A self-locking worm drive lifts the camera arm of a sewer crawler by walking round a wheel that stands still. Needed: the shaft that holds this wheel and on which the arm swings. 300 a year; distances from its middle, the same both ways.

- Wheel hub: 18 mm bore, out to 14.8 mm. It is gripped by a tolerance ring 20 mm wide and 0.75 mm high, which slips at 22 N m.
- Seal bores: 14.1 mm wide, from 15 to 21.7 mm, against 1 bar of water.
- Arm bearings: 14 mm polymer bushes from 21.8 to 33.8 mm, up to 700 N each.
- Rails: 3 mm plates from 34 to 37 mm, with 14 mm holes narrowed to 8 mm by two flats. They must keep the shaft from turning.
- Wheel, seals and covers are pushed on from the ends.

Everything slides on from the ends, so the shaft is thickest in the middle and steps down once each way. That makes it a turned part. I use quenched and tempered 420, which stands the wet and takes the torque on small flats.

The middle is 17.94 mm, with a groove 20 mm wide for the tolerance ring and a 4 mm land at each side that centres the hub. The journals are 13.94 mm. Grooves at 18.5 mm hold 1.5 mm O-rings over an 11.7 mm root: a gap of 1.2 mm, so 20% squeeze.

The flatted ends are the weakest in torsion. If one rail took the whole 22 N m, the shear there, as in a 13.1 x 7.94 mm bar, would be 22,000 / (0.236 × 13.1 × 7.94²) = 113 MPa, a third of the 0.577 × 600 = 346 MPa at which this steel yields in shear. The tooth force bends the middle with about 17 N m, or 38 MPa at the 16.5 mm ring groove.

Two flats, 7.94 mm apart, are milled on each end over exactly the rail's thickness, then chamfered to find the slot.

The part in CadQuery (millimetres):

```python
"""Foot shaft."""

import cadquery as cq

GROOVE = {1: (1.4, 0.75), 1.5: (2.1, 1.15), 2: (2.7, 1.5)}  # O-ring cord: groove width, depth
PLAY = 0.06  # running and slip fits, off the shaft's diameter
RAIL_Y = 34
PLATE_T = 3
WHEEL_HUB = 14.8
FOOT_BUSH, FOOT_FLATS, FOOT_SEAL_Y = (14, 16, 12, 22), 8, 18.5
LIFT_CLUTCH = (18, 20)  # seat and width of the tolerance ring under the worm wheel, which slips when the lift is overloaded
CLUTCH_W = 3
CLUTCH_WAVE = 0.75


def ring_groove(d, at, cord, land=0):
    """Profile of an O-ring groove in a shaft that runs in a bore of d; the ring's own bore may be wider by land."""
    width, depth = GROOVE[cord]
    top, root = (d - PLAY) / 2, (d + land) / 2 - depth
    return [(top, at - width / 2), (root, at - width / 2), (root, at + width / 2), (top, at + width / 2)]


def clutch_groove(d, at, width=CLUTCH_W):
    """Profile of a tolerance ring's groove in a gear's seat."""
    top = (d - PLAY) / 2
    return [(top, at - width / 2), (d / 2 - CLUTCH_WAVE, at - width / 2), (d / 2 - CLUTCH_WAVE, at + width / 2), (top, at + width / 2)]


def make_foot_shaft():
    d, end, flat, seat = FOOT_BUSH[0], RAIL_Y + PLATE_T, (FOOT_FLATS - PLAY) / 2, (LIFT_CLUTCH[0] - PLAY) / 2
    r, hub = (d - PLAY) / 2, WHEEL_HUB - 0.8
    profile = [
        (0, -end), (r, -end),
        *ring_groove(d, -FOOT_SEAL_Y, 1.5),
        (r, -hub), (seat - 0.5, -hub), (seat, -hub + 0.5),
        *clutch_groove(LIFT_CLUTCH[0], 0, LIFT_CLUTCH[1]),
        (seat, hub - 0.5), (seat - 0.5, hub), (r, hub),
        *ring_groove(d, FOOT_SEAL_Y, 1.5),
        (r, end), (0, end),
    ]
    shaft = cq.Workplane("YZ").polyline(profile).close().revolve(360, (0, 0, 0), (0, 1, 0))
    flats = (
        cq.Workplane("XY")
        .workplane(offset=RAIL_Y)
        .pushPoints([(0, (d + flat) / 2), (0, -(d + flat) / 2)])
        .rect(2 * d, d - flat)
        .extrude(PLATE_T)
    )
    shaft = shaft.cut(flats).cut(flats.mirror("XY"))
    return shaft.faces(">Z").edges().chamfer(0.5).faces("<Z").edges().chamfer(0.5)


result = make_foot_shaft()
```
